- Closes one end of a linear guide block and turns two rows of 4.76 mm balls back, at up to 0.75 m/s.
- Datum for (x, y), mm: block's middle, rail's foot.
- Ball paths: (6.80, 18.28) to (11.05, 25.64); (9.46, 10.09) to (17.96, 10.09), each round a half spool 7.08 long, radius 2.45, hollowed along its axis to radius 0.8 for the grease.
- Body's end: 3 mm holes, 4.5 deep, (−20, 20), (19, 24.5); M3 threads (−13, 24), (20, 16.5).
- Rail: top 16.5, sides x ±10, right side undercut 50° below 13.5, to x 6.2.
- Retainer tenons, 2.5 long: x 11.1–12.2, y 14.6–16.2; x 1.9–3.3, y 17.7–19.3.
- Side-seal tongues, 2 × 0.4, ending 9.75 from the body: x 10.1–12.1, top 5.5; x −15.9 to −13.9, top 13.2. Up to 6.75 from the body, each seal's 0.4 steel flange rises 1.3 into the cap from (9.15, 5.5) and (−12.95, 13.2), leaning 30° towards the rail.
- End seal: 3 mm holes (−14, 17.5), (17, 9).
- Grease fitting M6 × 0.75 at (−1.5, 23), 20 bar, feeds both rows.
- Table above y 30; 20,000 yearly.

So many shapes in one piece call for moulding, and the balls are light enough for plastic: PA6-GF30. The mould opens along the rail, with 0.6° of draft.

The cap is 10 mm thick. Its top stays at 29.5, clear of the table. The two turns are half rings 5.2 mm wide, open towards the body, with seats 7 mm long that grip the spools by their ends. Where a turn meets the rail, its mouth narrows to 4.4 mm, so a ball can't drop out off the rail.

Grease follows a 1.2 mm square groove in the inner face, which the body closes. It passes through the hollow of the upper spool, then forks into two branches of one length, so that neither row is favoured.

Pockets cored from the outer face even out the walls, and the end seal hides them. Two pegs enter the body, and two shorter ones place the seal. One of each pair is a blade, so spacing errors can't jam it. Lugs underneath, with ramped slots, carry the side seals' tongues.

The model, in build123d:

```python
"""Front cap."""

from math import radians, tan
from build123d import *

LEAD_IN, PLAY = 0.2, 0.1
LEG_Y, WING_Y = 5.5, 13.2  # undersides, right and left of the rail
CHAMFER = 1
SCREWS = [(-13, 24), (20, 16.5)]
SPIGOTS = [(-20, 20), (19, 24.5)]
SPIGOT_D = 3
SPIGOT_BLADE = 1.2
SPIGOT_H = 4
RAIL_W, RAIL_H, RAIL_X, RAIL_GAP = 23, 16.5, -1.5, 0.3
NOSE_X, NOSE_Y, FLANK = RAIL_X + RAIL_W / 2, 13.5, 50
WAIST_X, WAIST_Y, FOOT_SLOPE = 6.2, 5.7, 30
BACK_X, BACK_Y = -10, WAIST_Y + WING_Y - LEG_Y  # the shoulder on its back meets a side seal as the foot's slope does
BALL_D = 4.76
GROOVE_R, GROOVE_DEPTH, UPPER_X = 0.52 * BALL_D, 0.6, 6.8
PATH_D, TURN_R, UPPER_TURN, LOWER_TURN = 5.2, 4.25, 60, 0
GUIDE_R = 2.5
GUIDE_L = 7
SCOOP_BACK, SCOOP_LAND = 4, 0.3
SCOOP_W = 4.3  # the land's width: beside it the mouth has lips, which take over from the retainers and keep the balls in off the rail
MIDDLE_TENON, SIDE_TENON, TENON_L, TENON_TIP = (11.1, 14.6, 12.2, 16.2), (1.9, 17.7, 3.3, 19.3), 2.5, 0.3  # chamfered and closely seated, so that no bar twists
END_PLAY = 0.5
CAP_W, CAP_TOP, CAP_L, DRAFT = 48.6, 29.5, 10, 0.6
SCREW_HOLE, HEAD_HOLE, HEAD_DEPTH = 3.6, 6.2, 5
CORES = {(-22.3, 15.2, -17.8, 27.5): 7.5, (-9, 18.8, -6.5, 27.5): 7.5, (3, 25.5, 6, 27.7): 6, (2.4, 18.3, 4.9, 20.6): 4.5,
         (14.5, 21.2, 22.3, 27.5): 7, (20.3, 7.3, 22.5, 12): 4.5, (12.5, 14.8, 15.5, 18.8): 6}  # pocket and its depth
INNER_CORE, CORE_R, FLOOR = (-16, 16, -12, 19.5), 0.8, 2.5
PORT = (RAIL_X, 23)
PORT_D = 6
PORT_BORE, CHANNEL, CHANNEL_BENDS = 3, 1.2, [(15.2, 23.3), (15.2, 17.2), (17.9, 13.6)]
PORT_DEPTH = CAP_L - CHANNEL
PLATE_T = 0.8
DOWELS, DOWEL_H = [(-14, 17.5), (17, 9)], 1.3
NOSE_H = 1.25
STRIP_T = 0.4
KNEE_X = 2.95
FLANGE_ANGLE = 60
FLANGE_LOW = 1.5
LUG_L = 3
LUG_R = 0.5
TONGUE = (3.9, 5.9)


def polar(length, angle):
    return Vector(length, 0).rotate(Axis.Z, angle)


STAND = BALL_D / 2 - GROOVE_DEPTH
FLANK_END = Vector(WAIST_X, NOSE_Y - (NOSE_X - WAIST_X) * tan(radians(FLANK)))
UPPER = Vector(UPPER_X, RAIL_H + STAND)  # this row takes the downward load
LOWER = (Vector(NOSE_X, NOSE_Y) + FLANK_END) / 2 + polar(STAND, FLANK - 90)  # this row takes lift and side load
ROWS = [(UPPER, 90, UPPER_TURN), (LOWER, FLANK - 90, LOWER_TURN)]  # centre, line of contact, way to the return bore
RAIL_GROOVES = [c + polar(GROOVE_R - BALL_D / 2, contact) for c, contact, _ in ROWS]
RETURNS = [c + polar(2 * TURN_R, turn) for c, _, turn in ROWS]
TURNS = [Pos(c + polar(TURN_R, turn)) * Rot(Z=turn - 90) for c, _, turn in ROWS]
SIDE_SEALS = [Pos(BACK_X, WING_Y) * Rot(Y=180), Pos(WAIST_X, LEG_Y)]
FLANGE = Pos(KNEE_X, 0) * Rot(Z=90 - FLANGE_ANGLE)


def patch(left, bottom, right, top, radius=0, grow=0):
    with BuildSketch() as s:
        with Locations(((left + right) / 2, (bottom + top) / 2)):
            Rectangle(right - left + 2 * grow, top - bottom + 2 * grow)
        if radius:
            fillet(s.vertices(), radius + grow)
    return s.sketch


def rail_section(gap=0, groove_r=GROOVE_R):
    left, slope = NOSE_X - RAIL_W, tan(radians(FOOT_SLOPE))
    foot = WAIST_Y - (NOSE_X - WAIST_X) * slope
    with BuildSketch() as s:
        Polygon((left, 0), (NOSE_X, 0), (NOSE_X, foot), (WAIST_X, WAIST_Y), FLANK_END, (NOSE_X, NOSE_Y), (NOSE_X, RAIL_H - CHAMFER),
                (NOSE_X - CHAMFER, RAIL_H), (BACK_X + CHAMFER, RAIL_H), (BACK_X, RAIL_H - CHAMFER),
                (BACK_X, BACK_Y), (left, BACK_Y - (BACK_X - left) * slope), align=None)
        if gap:
            offset(amount=gap, kind=Kind.INTERSECTION)
        if groove_r:
            with Locations(*RAIL_GROOVES):
                Circle(groove_r - gap, mode=Mode.SUBTRACT)
    return s.sketch


def end_section():
    """The outline that cap, seal plate and end seal share, before the rail's opening."""
    with BuildSketch() as s:
        Polygon((-CAP_W / 2, WING_Y), (0, WING_Y), (0, LEG_Y), (CAP_W / 2, LEG_Y), (CAP_W / 2, CAP_TOP), (-CAP_W / 2, CAP_TOP), align=None)
        chamfer([v for v in s.vertices() if abs(v.X) > CHAMFER], CHAMFER)
        fillet([v for v in s.vertices() if abs(v.X) > CHAMFER], PLATE_T)
    return s.sketch


def turn_room():
    """The outer wall of one turn, and the seat of its return guide."""
    with BuildPart() as p:
        with BuildSketch():
            add(patch(-PATH_D / 2, 0, PATH_D / 2, TURN_R))
            add(patch(-GUIDE_L / 2, 0, GUIDE_L / 2, GUIDE_R))
            with Locations((0, TURN_R)):
                Circle(PATH_D / 2)
        revolve(axis=Axis.X, revolution_arc=180)
    return p.part


def pegs(places, height):
    """A blade and a round peg, so that an error in their spacing can't jam them."""
    with BuildPart() as p:
        with BuildSketch():
            with Locations(places[0]):
                Circle((SPIGOT_D - PLAY) / 2)
                Rectangle(SPIGOT_BLADE, SPIGOT_D, mode=Mode.INTERSECT)
            with Locations(places[1]):
                Circle((SPIGOT_D - PLAY) / 2)
        extrude(amount=height)
        chamfer(p.edges().group_by(Axis.Z)[-1], 2 * LEAD_IN)
    return p.part


def cap_recesses():
    """All that is sunk into the cap's outer face: cored pockets, screw holes, grease port and the slots in the lugs."""
    outer = Plane.XY.offset(CAP_L)
    with BuildPart() as p:
        for pocket, depth in CORES.items():
            extrude(outer * patch(*pocket, radius=CORE_R), -depth, taper=DRAFT)
        for d, depth in ((HEAD_HOLE, HEAD_DEPTH), (SCREW_HOLE, CAP_L)):
            with BuildSketch(outer), Locations(*SCREWS):
                Circle(d / 2)
            extrude(amount=-depth, taper=DRAFT)
        with BuildSketch(outer), Locations(PORT):
            Circle(PORT_D / 2)
        extrude(amount=-PORT_DEPTH)
        for place in SIDE_SEALS:
            extrude(outer * place * patch(TONGUE[0] - PLAY / 2, -STRIP_T, TONGUE[1] + PLAY / 2, PLAY), LUG_L, dir=(0, 0, -1))
    return p.part


def grease_channel():
    """From the port under the upper guide to a fork, and by two branches of one length to the two circuits."""
    into, out_of = [(TURNS[0] * Pos(way * (GUIDE_L / 2 - PLAY), 0)).position for way in (-1, 1)]
    branches = Wire.make_polygon([RETURNS[0], *CHANNEL_BENDS, RETURNS[1]], close=False)
    with BuildSketch() as s:
        for run in (Edge.make_line(PORT, into), Edge.make_line(out_of, branches @ 0.5), *branches.edges()):
            SlotArc(run, CHANNEL)
        with Locations(PORT):
            Circle(PORT_BORE / 2)
    return s.sketch


shrink = CAP_L * tan(radians(DRAFT))
flange_room = [FLANGE * patch(-KNEE_X, -KNEE_X, 0, FLANGE_LOW, grow=grow) for grow in (PLAY + shrink, PLAY)]
with BuildPart() as p:
    extrude(Pos(Z=CAP_L) * end_section(), -CAP_L, taper=DRAFT)
    for place in SIDE_SEALS:
        loft([place * flange_room[0], Pos(Z=CAP_L) * place * flange_room[1]], mode=Mode.SUBTRACT)
        extrude(Pos(Z=CAP_L) * place * patch(KNEE_X, -NOSE_H, sum(TONGUE) - KNEE_X, NOSE_H, radius=LUG_R), LUG_L, dir=(0, 0, -1))
    loft([rail_section(RAIL_GAP + shrink), Pos(Z=CAP_L) * rail_section(RAIL_GAP)], mode=Mode.SUBTRACT)
    # the tongues that fill the rail's grooves stand back from the balls
    loft([rail_section(RAIL_GAP + shrink, 0), Pos(Z=SCOOP_BACK) * rail_section(RAIL_GAP + shrink * (1 - SCOOP_BACK / CAP_L), 0)], mode=Mode.SUBTRACT)
    for turn, (centre, contact, _) in zip(TURNS, ROWS):
        room = turn * turn_room()
        add(room, mode=Mode.SUBTRACT)
        land = Plane(centre - polar(STAND - RAIL_GAP - shrink - SCOOP_LAND, contact), x_dir=(0, 0, 1), z_dir=polar(1, contact))
        between_lips = land * patch(-CAP_L, -SCOOP_W / 2, CAP_L, SCOOP_W / 2)
        mouth = section(room, land, mode=Mode.PRIVATE) & between_lips  # the scoop ends in a land, square to the rail, where the balls strike it
        extrude(mouth, BALL_D / 2, dir=-land.z_dir, mode=Mode.SUBTRACT)
    extrude(grease_channel(), CHANNEL, mode=Mode.SUBTRACT)
    for tenon in (MIDDLE_TENON, SIDE_TENON):
        extrude(patch(*tenon, grow=PLAY / 2), TENON_L + END_PLAY / 2, mode=Mode.SUBTRACT)
    loft([patch(*INNER_CORE, radius=CORE_R), Pos(Z=CAP_L - FLOOR) * patch(*INNER_CORE, radius=CORE_R, grow=-shrink)], mode=Mode.SUBTRACT)
    add(cap_recesses(), mode=Mode.SUBTRACT)
    for place in SIDE_SEALS:  # a ramp lifts each tongue into its slot
        chamfer(p.edges().sort_by_distance((Pos(Z=CAP_L - LUG_L) * place * Pos(sum(TONGUE) / 2, -STRIP_T)).position)[0], TENON_TIP)
    add([pegs(SPIGOTS, SPIGOT_H).mirror(Plane.XY), Pos(Z=CAP_L) * pegs(DOWELS, DOWEL_H)])

result = p.part
```
